In a chiller's machine room, liquid refrigerant must pass from the top of a filter drier to the inlet of an expansion valve. Sizes run from the floor of the drier's upward-facing socket.

- Valve: its horizontal socket faces the drier, with its floor 90 mm up and 192 mm to the rear.
- Both sockets are 9.62 mm in bore and 8 mm deep.
- A charging valve branches off 45 mm behind the drier's axis and 90 mm up, leaning 20° from upright toward the right. Its copper saddle covers 22 mm of straight pipe and needs a 4 mm passage.
- Obstacles: a steel wall 36 mm in front of the drier's axis; an upright foam-covered pipe, 28 mm across, centred 25 mm to the left and 164 mm to the rear.
- Pressure: R410A, 41.5 bar at most.
- The line's fitters torch-braze copper only.
- 2,000 a year.

Soft copper tube fits both the sockets and the fitters' one hot process. The two sockets face directions that meet at a right angle, so a single bend joins them. An elbow fitting would add two brazed joints at 41.5 bar.

The tube is 9.52 × 0.8 mm. Its wall carries 4.15 × 7.92 / 1.6 = 21 MPa, about a third of the yield of annealed copper, which is the state the torch leaves it in.

The bend's centreline radius is 20 mm. The horizontal run is then straight from 20 mm behind the drier's axis, and the saddle, which begins at 34 mm, lies wholly on straight tube with 14 mm to spare. With a radius above 34 mm it would ride up on the bend.

The 4 mm hole for the charging valve goes through the upper wall only, tilted 20° to match the branch. The run passes the foam-covered pipe with about 6 mm between them.

CAD program (FreeCAD, mm):

```python
"""Drier pipe, drawn where it lies in the chiller: the floor of the drier's socket is at (-152, 260, 410), with x to the left, y to the front and z up."""

import FreeCAD as App
import Part
from FreeCAD import Vector
import math

SLAB_X = (-152, -118)
NEAR_Y = 46
LIQUID = (9.52, 0.8, 20)
TAP_HOLE = 4
VALVE_X = (SLAB_X[0], -102)
VALVE_Z = 500
VALVE_STUB = 22
DRIER_Y = 260
DRIER_Z = (290, 410)


def rounds(places, d, span):
    """A cylinder at each place, between two values along its axis."""
    cylinder = Part.makeCylinder(d / 2, span[1] - span[0], Vector(0, 0, span[0]))
    return [cylinder.transformed(place.toMatrix()) for place in places]


def bent_tube(points, size):
    d, wall, radius = size
    start, corner, end = points
    u = (start - corner).normalize()
    v = (end - corner).normalize()

    # the two legs are square to each other
    bend_start = corner + u * radius
    bend_end = corner + v * radius
    bend_mid = corner + (u + v) * (radius * (1 - math.sqrt(0.5)))
    path = Part.Wire([
        Part.LineSegment(start, bend_start).toShape(),
        Part.Arc(bend_start, bend_mid, bend_end).toShape(),
        Part.LineSegment(bend_end, end).toShape(),
    ])

    outer = Part.Wire(Part.makeCircle(d / 2, start, corner - start))
    inner = Part.Wire(Part.makeCircle(d / 2 - wall, start, corner - start))
    return path.makePipeShell([outer], True, False).cut(path.makePipeShell([inner], True, False))


DRIER_TAPS = [App.Placement(Vector(SLAB_X[0], 215, VALVE_Z), App.Rotation(Vector(0, 1, 0), -20))]
PIPES = {
    "drier": [Vector(SLAB_X[0], DRIER_Y, DRIER_Z[1]), Vector(SLAB_X[0], DRIER_Y, VALVE_Z), Vector(VALVE_X[0], NEAR_Y + VALVE_STUB, VALVE_Z)],
}
name = "drier"
size = LIQUID
taps = DRIER_TAPS
hole = TAP_HOLE

part = bent_tube(PIPES[name], size)
part = part.cut(rounds(taps, hole, (0, size[0])))

result = part
Part.show(result)
```
